In each handle of a pair of hedge shears a flat steel tang runs into the front of an oval tube, and this part fills the space between them. From the tube's mouth, the bore is 28 x 18 mm with round sides. The tang is 3.5 mm thick with one face on the tube's axis; it tapers from 21.9 mm wide at the mouth to 20.6 mm at its tip, 58 mm in. Two 4 mm rivets cross tube and tang through their flat faces, 7.5 and 19.5 mm in. The hand bends the joint across the tang's width with 60 Nm, and it must not rattle. A 37 x 29 mm collar on the tube must be kept from sliding off forward under 700 N. The tang widens 5.3 mm ahead of the mouth. The yearly need is 200,000, for outdoor use.

The moment should pass through broad faces and not through two small rivets. The plug therefore fills the bore along the tang's full 58 mm, with 0.045 mm of interference a side at both tube and tang. The tapered tang wedges its cheeks against the wall. Peak pressure on them is about 6 x 60,000 / (3.5 x 58²) = 31 MPa, which suits PA6-GF30.

The rivet holes are 4.2 mm, so the rivets have play and take only the pull. Each passes through an 8 mm boss.

A 4.5 mm cap, 37 x 29 mm at its base, closes the tube and backs the whole collar. It ends short of the wider part of the tang.

Solid nylon this thick would sink as it cools. Windows from both flat sides core it out, and 3 mm bridges keep the cheeks joined. The mould's halves form the windows, and slides form the slot and the ends.

CAD program (CadQuery, mm):

```python
"""Tang plug. Caps the tube. It is pressed in, and the tapered tang wedges its cheeks against the wall: they take the hand's moment, the rivets only the pull.
x runs forward along the tube's axis, and the tube's mouth is at x = -12."""

import cadquery as cq
from math import copysign, radians, tan

plate_t = 3.5
draft = 0.5
tight = 0.045
tube_w = 30
tube_h = 20
inner_wall = 1
inner_x = -12
neck_x = -6.7
tang_w = 22
tang_end, tang_tip, rivet_x, rivet_pitch, rivet_hole = -70, 20.6, -19.5, 12, 4.2  # the rivets' play keeps the hand's moment off them
rivet_xs = rivet_x, rivet_x - rivet_pitch
tang_corners = [(neck_x, tang_w / 2), (tang_end, tang_tip / 2), (tang_end, -tang_tip / 2), (neck_x, -tang_w / 2)]
collar_w = 37
collar_h = 29
cap_t = 4.5
cap_r = 3
window_w, bridge_t, bridges, boss_d = 18, 3, 4, 8  # of the tang plug


def plug_slot():
    return (
        cq.Workplane("XY", origin=(0, 0, tight))
        .polyline([(x, y - copysign(tight, y)) for x, y in tang_corners])
        .close()
        .extrude(plate_t - 2 * tight)
    )


def plug_windows():
    """The windows between the bridges, drafted both ways from the middle."""
    depth = tube_h / 2
    rivets = cq.Workplane("XY").pushPoints([(x, 0) for x in rivet_xs])
    window = (
        cq.Workplane("XY", origin=((inner_x + tang_end) / 2 + 1, 0, 0))
        .placeSketch(cq.Sketch().rect(inner_x - tang_end - 5, window_w).vertices().fillet(1))
        .extrude(depth, both=True, taper=-draft)
    )
    ribs = (
        cq.Workplane("XY")
        .pushPoints([(rivet_x - k * rivet_pitch, 0) for k in range(bridges)])
        .rect(bridge_t, window_w + 2)
        .extrude(depth, both=True, taper=draft)
    )
    bosses = rivets.circle(boss_d / 2).extrude(depth, both=True, taper=draft)
    holes = rivets.circle(rivet_hole / 2).extrude(depth, both=True, taper=-draft)
    return window.cut(ribs).cut(bosses).union(holes)


collar = (
    cq.Workplane("YZ", origin=(inner_x, 0, 0))
    .slot2D(collar_w, collar_h)
    .extrude(cap_t, taper=2)
    .faces(">X")
    .edges()
    .fillet(cap_r)
)

# "collar" here is the plug's cap: its rear face, which backs the collar on the tube, is drafted both ways from the middle
rise = collar_h * tan(radians(draft))
collar = collar.intersect(
    cq.Workplane("XZ")
    .polyline([
        (inner_x, 0),
        (inner_x + rise, collar_h),
        (inner_x + 2 * cap_t, collar_h),
        (inner_x + 2 * cap_t, -collar_h),
        (inner_x + rise, -collar_h),
    ])
    .close()
    .extrude(collar_w, both=True)
)

off = tight - inner_wall
body = (
    cq.Workplane("YZ", origin=(tang_end, 0, 0))
    .slot2D(tube_w + 2 * off, tube_h + 2 * off)
    .extrude(inner_x + 1 - tang_end)
    .faces("<X")
    .edges()
    .chamfer(0.8)
)

plug = collar.union(body).cut(plug_windows()).cut(plug_slot())

result = plug
```
